- Task: keeps loose 4 mm video leads, which hang down beside a tilting camera cage, out of the 6 mm gap between the cage and its tilt drive.
- It stands on the top face of the cage's side upright, which is the datum.
- Two blind holes there, 4.1 mm across, 38 mm apart and 11 mm deep, lean 18 degrees inward from the vertical.
- A bridge leg stands 5 mm from the nearer hole's axis and leans alike; its top is 56 mm above the face.
- Leads come across at any height up to 50 mm, and a snagged one pulls with 30 N.
- It must not cut or scuff the leads.
- Used outdoors. 20 a year.

A plate would do, but its edges would rub the leads. A hoop of round rod has none. I bend it from 4 mm rod, which fits the two holes, with both legs 38 mm apart and 10 mm of each glued in. The holes' lean carries the hoop inward beside the bridge leg, 3 mm from it.

The top bar's centre is 56 mm above the face, measured along the lean, so it stands above the highest lead. A 30 N pull there bends two legs: 30 x 56 / (2 x 6.28 mm³) = 134 MPa, which stainless steel 304 takes without a lasting bend.

The corners have a 6 mm radius on the centre line, 1.5 times the rod. The shape lies in one plane, so two bends make it. Bare stainless needs no coating that the leads could wear off.

The part in build123d (millimetres):

```python
"""Lead guard. The hoop behind the near leg of the bridge keeps the hanging leads out of the tilt joint.

Z runs along the holes, 18 degrees off the vertical, and starts at the top face, midway between them.
"""

from build123d import *

GUARD_D, GUARD_SPAN, GUARD_HIGH, GUARD_BEND, GUARD_SUNK = 4, 38, 56, 6, 10

half = GUARD_SPAN / 2
with BuildPart() as guard:
    with BuildLine(Plane.YZ) as path:
        FilletPolyline((-half, -GUARD_SUNK), (-half, GUARD_HIGH), (half, GUARD_HIGH), (half, -GUARD_SUNK), radius=GUARD_BEND)
    with BuildSketch(Plane.XY.offset(-GUARD_SUNK)), Locations((0, -half)):
        Circle(GUARD_D / 2)
    sweep(path=path.line)

result = guard.part
```
